Please join a small gearmotor to the bearing block of a telescope's lead screw. Measure everything from the block's flat rear face.

The block has four M4 threads on a 52 mm circle, the first at 0 degrees. Two bearings lie in it with their 26 mm outer rings flush with the face, and nothing else keeps them in. Out of the face stand a locknut, 18 mm across and 4 mm high, and the screw's 8 mm end, which reaches 26 mm.

The gearmotor is 42 mm across. Its face has a 22 mm pilot, 2 mm high, and four M4 threads on a 35 mm circle at 45 degrees. Its hollow output stands 3 mm proud and takes the screw's end, in a light press fit, up to 15 mm deep.

The bearings push out with up to 2.6 kN, and the motor's torque peaks at 3.6 N m. It is dry inside the arm. 12 a year.

The piece is a spacer, a centring ring and a bearing retainer in one. It is turned from 6061 bar, with the two bolt circles drilled on the mill, and stays uncoated in its dry place.

The 22 mm bore centres the motor on its pilot. It clears the 18 mm locknut by 2 mm all round, and is still smaller than the 26 mm bearing rings, so the face holds them in. Their 2.6 kN comes to 650 N on each of the four outer screws.

At 16 mm length the screw's end enters the output by 26 − 16 + 3 = 13 mm, 2 mm short of its bottom.

The motor's screws go in first, from the block's side, with their heads sunk 7 mm deep. The outer screws then pass beside the motor. Their heads need the 60 mm outside diameter. Their 4.5 mm holes let the bell shift by 0.25 mm each way on the block, so it is the screw's end, tight in the output, that centres bell and motor on the screw: tighten the outer screws only once it is fully in.

CAD program (CadQuery, mm):

```python
"""Motor bell. z = 0 is the motor's face; the block's rear face is at z = 16."""

import cadquery as cq

CLEAR = {3: 3.4, 4: 4.5, 5: 5.5, 6: 6.6, 8: 9, 10: 11}
CAP_HEAD = {3: 5.5, 4: 7, 5: 8.5, 6: 10, 8: 13, 10: 16}
GEARMOTOR_BOLTS = (35, 4, 45)
TWO_STAGE = (92, 22, 15)
BELL_L = 16
BELL_BOLTS = (52, 4, 0)


def circle_of(workplane, bolts):
    d, count, first = bolts
    return workplane.polarArray(d / 2, first, 360, count)


bell = (
    cq.Workplane("XY")
    .circle(60 / 2)
    .circle(TWO_STAGE[1] / 2)
    .extrude(BELL_L)
    .edges(cq.selectors.RadiusNthSelector(-1))
    .chamfer(0.5)
    .edges(cq.selectors.RadiusNthSelector(0))
    .chamfer(0.3)
)
bell = circle_of(bell.faces(">Z").workplane(), GEARMOTOR_BOLTS).cboreHole(CLEAR[4], CAP_HEAD[4] + 1, 7)
bell = circle_of(bell.faces(">Z").workplane(), BELL_BOLTS).hole(CLEAR[4])

result = bell
```
